A classroom robot car needs an upper deck. Positions are from the middle of the axle, nose toward −y.

- Four M3 posts carry it at x = ±39, y = −52.5 and 29.5.
- A coding card 51.6 wide and 1.6 thick stands through it, front face at y = −52.7. Below the deck, buttons project 4.7 in front and chips 0.9 behind. The card must lift out upward, and may first move back 3 mm.
- A sensor mast of 3 mm sheet stands at y = −65.8, with two tabs 9 wide and 3 deep at x = ±10.5 and an M3 screw between them. It is pushed rearward with 20 N, 32 above the deck.
- A lamp ring 57 across hangs below, centred at y = −6.5, on two M1.6 screws 52 apart fore and aft. Its light must show from above.
- A 10.6 x 5.6 plug passes down inside the ring.
- A hand presses on the middle with 50 N.
- 3,000 a year.

The lamps must show through, so the deck is acrylic, smoked but see-through. It is flat, so a laser cuts it from 3 mm sheet without a tool.

With 50 N in the middle of an 82 mm span, the bending moment is 50 × 82 / 4 = 1,025 N·mm. Through the 20.5 mm cable hole about 43 mm of width is left, which gives 16 MPa. Acrylic bears about 70, which leaves room for the peak at the hole's edge.

The card's slot is 54 x 7. Once the card has moved back 3 mm, its buttons just pass the front edge, and a 1.2 mm relief behind lets the chips through. The front corners have R3, because the mast's load flows round them.

The mast's slots are only 0.1 mm wider than its sheet, so that the tabs bear the push and spare the screw. The outline is 85 mm wide, 3.5 mm beyond the posts' axes, and narrows to about 63 in the middle.

The model, in build123d:

```python
"""Deck. x and y are from the middle of the axle, and z = 0 is the deck's underside."""

from build123d import *

SIDES = (1, -1)  # left, right
BOARD_REAR = 33
PITCH = 2.54
POST_X = 39
POST_YS = (-52.5, 29.5)
POSTS = [(side * POST_X, y) for y in POST_YS for side in SIDES]
ACRYLIC_T, LASER_HOLE, LASER_M3_HOLE = 3, 2.2, 3.4
DECK_W, DECK_FRONT, DECK_WAIST_W, DECK_WAIST_Y, DECK_TAPER_YS = 85, -61.2, 59, -2, (-47, 24.5)
DECK_TAB_W, DECK_TAB_FRONT, CABLE_HOLE_D, SPARE_X, SPARE_YS = 40, -71.2, 20.5, 32.5, (-52.8, 26.6)
CARD_SLOT, CARD_SLOT_Y = (54, 7), -51  # passes the coding board with its buttons
CARD_SLOT_R = 3  # of the front corners, round which the mast's load flows
CARD_RELIEF = (40, 1.2)  # behind the slot, passes the coding board's chips
UPRIGHT_FOOT_W = 30
UPRIGHT_Y = -65.8
TAB_W, TAB_PLAY, TAB_END_PLAY, TAB_SLOT_R = 9, 0.1, 0.2, 1  # the slots are cut to the sheet as measured, so that the tabs bear a push on the mast
TAB_X = (UPRIGHT_FOOT_W - TAB_W) / 2
RING_Y = -6.5
RING_SCREWS = 52


def row(count, pitch=PITCH):
    return [(k - (count - 1) / 2) * pitch for k in range(count)]


def rounded_outline(corners):
    """A closed outline through corners (x, y, radius), as a sketch."""
    with BuildSketch() as outline:
        Polygon(*[corner[:2] for corner in corners], align=None)
        for x, y, radius in corners:
            if radius:
                fillet(outline.vertices().sort_by_distance((x, y, 0))[0], radius)
    return outline.sketch


def mirrored(half):
    return half + [(-x, y, radius) for x, y, radius in reversed(half)]


outline = rounded_outline(mirrored([
    (DECK_TAB_W / 2, DECK_TAB_FRONT, 5), (DECK_TAB_W / 2, DECK_FRONT, 4.5), (DECK_W / 2, DECK_FRONT, 8), (DECK_W / 2, DECK_TAPER_YS[0], 30),
    (DECK_WAIST_W / 2, DECK_WAIST_Y, 30), (DECK_W / 2, DECK_TAPER_YS[1], 12), (DECK_W / 2, BOARD_REAR, 3.5)]))
front, rear = (CARD_SLOT_Y + y for y in row(2, CARD_SLOT[1]))
card_slot = rounded_outline(mirrored([
    (CARD_SLOT[0] / 2, front, CARD_SLOT_R), (CARD_SLOT[0] / 2, rear, 0.5), (CARD_RELIEF[0] / 2 + CARD_RELIEF[1], rear, 1), (CARD_RELIEF[0] / 2, rear + CARD_RELIEF[1], 1)]))
with BuildPart() as deck:
    extrude(outline, amount=ACRYLIC_T)
    with BuildSketch():
        with Locations(*POSTS, *[(side * SPARE_X, y) for side in SIDES for y in SPARE_YS], (0, UPRIGHT_Y)):
            Circle(LASER_M3_HOLE / 2)
        with Locations((0, RING_Y)):
            Circle(CABLE_HOLE_D / 2)
            with GridLocations(0, RING_SCREWS, 1, 2):
                Circle(LASER_HOLE / 2)
        add(card_slot)
        with Locations(*[(side * TAB_X, UPRIGHT_Y) for side in SIDES]):
            RectangleRounded(TAB_W + TAB_END_PLAY + 2 * TAB_SLOT_R, ACRYLIC_T + TAB_PLAY, TAB_SLOT_R)
    extrude(amount=ACRYLIC_T, mode=Mode.SUBTRACT)

result = deck.part
```
